A drone's two propeller blades fold on a hub, and something must keep them on their pins. That is this part.

Take the top of the hub's middle block as zero; the block is 3.5 × 6.8 mm and has a 1.1 mm pilot hole in its centre for a 1.4 mm tapping screw with a head 2.7 mm across and 1.2 mm high. The two blade pins are 2.0 mm across, 5 mm to each side of the centre, and end 1.0 mm above the block. The blades' round roots, 3.1 mm in radius, lie below zero with 0.2 mm of play, and must stay free to swing by 90° each way.

At 8,800 rpm each blade pulls outward with 10 N. The whole thing spins, so keep it light and symmetrical. Users change blades at home with a small screwdriver. We make 400,000 a year.

The cap has to cover both roots and steady the free ends of the pins. Its outline is a slot shape, 17.4 × 7.4 mm, which overlaps each root by 0.6 mm all round and is balanced about the axis.

It sits on the block, so tightening the screw can't pinch the blades. Two holes of 2.2 mm take the pins over 1 mm. The pins carry the steady 10 N by themselves; if a blade strike bends one by 0.1 mm, it meets the hole and the cap shares the load.

I mould it in nylon, which is tough and survives a blade strike better than a brittle plastic. At 1.6 mm it is thick enough for a 0.9 mm counterbore and still has 0.7 mm under the screw's head. The head stands about 0.3 mm proud, easy to reach.

The upper edge is rounded by 0.6 mm, since fingers touch it. The pin holes are countersunk at the top.

The model, in CadQuery:

```python
"""Hub cap. The brief's zero, the top of the hub's block, lies at z = 5.9 here."""

import cadquery as cq

SMALL_CLEAR = 1.6
HUB_CAP = 5.9
HUB_TOP = 7.5
HUB_R, BLADE_PIN_X, BLADE_PIN_D = 3.7, 5, 2
HUB_SCREW_SEAT = 6.6


def make_hub_cap():
    cap = (
        cq.Workplane("XY", origin=(0, 0, HUB_CAP))
        .slot2D(2 * BLADE_PIN_X + 2 * HUB_R, 2 * HUB_R)
        .extrude(HUB_TOP - HUB_CAP)
        .faces(">Z")
        .edges()
        .fillet(0.6)
    )
    return (
        cap.faces(">Z")
        .workplane(origin=(0, 0, HUB_TOP))
        .cboreHole(SMALL_CLEAR, 2 * 1.9, HUB_TOP - HUB_SCREW_SEAT)
        .pushPoints([(-BLADE_PIN_X, 0), (BLADE_PIN_X, 0)])
        .cskHole(BLADE_PIN_D + 2 * 0.1, 2 * 1.6, 130)
    )


result = make_hub_cap()
```
